We need the arm that carries one driven wheel of a 63 kg indoor robot and lets it follow the floor. One part must serve left and right. Datum: the pivot axis, at the middle of the arm's width.

- Pivot: two flanged plain bushes, 15 bore, 17 outside, 9 long, flanges 23 × 1, on a journal 27.3 long.
- Axle: 95 behind and 7 above; 16 round, with flats 12 apart above and below. A cap clamps it from below with M6 screws 28 apart.
- Brake, on the wheel's side: M4 screws 38 before and behind the axle, at its height, reaching 6 into the arm.
- Seats 23 above the pivot: a 21 mm spring, 57 behind it, round a fixed 10 mm post; and a 25 mm rubber buffer over the axle, 2.5 off the middle toward the robot's inside.

It swings 7.5 degrees down and 2 up. The wheel carries 230 N, 57 outboard of the buffer; allow three times that on sills. 6,000 a year.

The seats, groove and post slot all open up or down, so the arm is sawn from 25 × 35 flat bar in 6061-T6 and milled from below, with no casting tool. The pivot's bore and the brake threads open sideways, so it is clamped three times: once for the underside and once for each flank. The brake threads are drilled in both faces, which makes one part fit either side.

The wheel's offset twists the arm: 230 N × 57 mm = 13 N m. The bushes sit 18 apart and take about 730 N each, or 5 N/mm²; on sills three times that, 2,200 N and 16 N/mm², which a bush of filled nylon bears in a short blow. From the eye to the axle's groove the arm stays 21 deep, also at the spring, where the post's slot leaves only two webs of 6.5. The front brake threads pierce these webs and open into the slot, 1 mm from the post, so no brake screw may reach in more than 6.5. Beside the thread 17 of the 21 remain. On sills the twist of 39 N m loads each web, 18.5 from the other, with 2,100 N: a shear of 19 N/mm², little for 6061-T6. Over the axle 10 remain, right under the buffer.

That slot is 18 long for a 10 mm post, because the arm's top moves about 2.5 mm along as it drops. The axle's groove is 16.4 wide. The arm's underside lies 1 mm above the axle's lower flat, so the cap grips the axle and never bottoms on the arm.

The model, in CadQuery:

```python
"""Carrier. A swing arm along y from its pivot: spring and buffer bear on its top, and the axle's groove lies below. It serves either side."""

import cadquery as cq

PLATE = 3
PITCH = {3: 0.5, 4: 0.7, 5: 0.8, 6: 1, 8: 1.25}  # ISO 261 coarse
BOTTOM_Z = 45
CHASSIS_Z = BOTTOM_Z + PLATE
LEAD_IN = 0.5
SHORT_THREAD = (8, 10)  # M4 holes: tapped, drilled; the front pair opens into the post's slot
TYRE_D = 140
AXLE_Z = TYRE_D / 2
AXLE_D = 16
AXLE_FLATS = 12
BRAKE_HOLES = 76
ARM_L = 95
PIVOT_BAR = (20, 30)
PIVOT_Z = CHASSIS_Z + PIVOT_BAR[1] / 2
CARRIER_W, CARRIER_H, CARRIER_L, CARRIER_EYE = 25, 35, 151, 12  # flat bar; the eye's middle from its end and underside
CARRIER_TOP = CARRIER_H - CARRIER_EYE
BELLY_H, SPRING_ARM = 2, 57  # from the pivot
GUIDE_SLOT = (18, 12)
GROOVE_W, GROOVE_H = AXLE_D + 0.4, AXLE_Z + AXLE_FLATS / 2 - PIVOT_Z
CLAMP_HOLES = 28
BUSH_D = 17
SIDES = (-1, 1)
UP = (0, 0, 1)


def facing(way, *point):
    """A place at the point, its z along the way."""
    return cq.Location(cq.Plane(origin=point, xDir=UP, normal=way))


def tapped(thread, deep, drilled):
    """A blind tapped hole, sunk from z = 0."""
    core = round(thread - PITCH[thread], 1) / 2
    outline = [(0, 0), (thread / 2, 0), (thread / 2, -deep), (core, -deep), (core, -drilled), (0, -drilled - 0.6 * core)]
    return cq.Workplane("XZ").polyline(outline).close().revolve(360, (0, 0, 0), (0, 1, 0))


BRAKE_SEATS = [facing((s, 0, 0), s * CARRIER_W / 2, ARM_L + k * BRAKE_HOLES / 2, AXLE_Z - PIVOT_Z) for s in SIDES for k in SIDES]

profile = [
    (-CARRIER_EYE, -CARRIER_EYE),
    (CARRIER_EYE, -CARRIER_EYE),
    (CARRIER_EYE, BELLY_H),
    (ARM_L - GROOVE_W / 2, BELLY_H),
    (ARM_L - GROOVE_W / 2, GROOVE_H),
    (ARM_L + GROOVE_W / 2, GROOVE_H),
    (ARM_L + GROOVE_W / 2, BELLY_H),
    (CARRIER_L - CARRIER_EYE, BELLY_H),
    (CARRIER_L - CARRIER_EYE, CARRIER_TOP),
    (-CARRIER_EYE, CARRIER_TOP),
]
guide_slot = cq.Workplane("XY").center(0, SPRING_ARM).slot2D(*GUIDE_SLOT, 90).extrude(CARRIER_TOP)

carrier = (
    cq.Workplane("YZ")
    .polyline(profile)
    .close()
    .extrude(CARRIER_W / 2, both=True)
    .cut(guide_slot)
    .faces(">X")
    .workplane(origin=(0, 0, 0))
    .cskHole(BUSH_D, BUSH_D + 2 * LEAD_IN, 90)
    .faces("<X")
    .workplane(origin=(0, 0, 0))
    .cskHole(BUSH_D, BUSH_D + 2 * LEAD_IN, 90)
    .faces(">Z")
    .workplane(origin=(0, ARM_L, 0))
    .rarray(1, CLAMP_HOLES, 1, 2)
    .hole(6)
)
for seat in BRAKE_SEATS:
    carrier = carrier.cut(tapped(4, *SHORT_THREAD).val().moved(seat))

result = carrier
```
